- Protects three insulated wires, each 1.3 mm across, where they pass through a milled window in an aluminium motor frame.
- Window: round-ended slot, 8 x 4 mm overall, with sharp edges.
- Frame: flat outside, 36 mm round bore inside, so the wall under the window is between 2.0 and 3.1 mm thick.
- Neighbour: an earth lug on the flat outside comes within 3.1 mm of the centre of one rounded end.
- Fitted by hand from outside before the wires are soldered, and must stay in place by itself.
- Warm motor, vibration; a separate hood keeps water out.
- 6,000 a year.

The wires must never touch the milled edge, inside or outside. A soft lining does this without deburring a hidden edge perfectly, and nitrile rubber can be pushed in by hand.

The neck is 3.2 mm long, so it covers the wall even where the round bore makes it 3.1 mm thick. It is 0.2 mm larger overall than the window, and this squeeze holds it in place.

A wall of 0.8 mm leaves an opening of 6.4 x 2.4 mm. Three wires side by side take 3.9 x 1.3 mm, so they pass easily.

The rim outside is 0.8 mm thick and stands 0.7 mm beyond the window all round. It stops the grommet from falling through and ends 0.4 mm short of the earth lug. There is no second rim inside, so the piece goes in straight and leaves a simple mould.

CAD program (OpenSCAD, mm):

```openscad
// Window grommet. It lines the frame's window, where the phase leads go in.

$fn = 96;

WINDOW_W = 8;
WINDOW_L = 4;
GROMMET_WALL = 0.8;
GROMMET_RIM = 0.7;
GROMMET_L = 3.2;
GROMMET_GRIP = 0.2;

eps = 0.01;

// A slot along y, by its overall sizes.
module slot(length, width) {
    hull()
        for (side = [-1, 1])
            translate([0, side * (length - width) / 2])
                circle(d = width);
}

difference() {
    union() {
        // rim
        linear_extrude(GROMMET_WALL)
            slot(WINDOW_W + 2 * GROMMET_RIM, WINDOW_L + 2 * GROMMET_RIM);

        // sleeve, which grips the window
        translate([0, 0, -GROMMET_L])
            linear_extrude(GROMMET_L + eps)
                slot(WINDOW_W + GROMMET_GRIP, WINDOW_L + GROMMET_GRIP);
    }

    // passage for the leads
    translate([0, 0, -GROMMET_L - eps])
        linear_extrude(GROMMET_L + GROMMET_WALL + 2 * eps)
            slot(WINDOW_W - 2 * GROMMET_WALL, WINDOW_L - 2 * GROMMET_WALL);
}
```
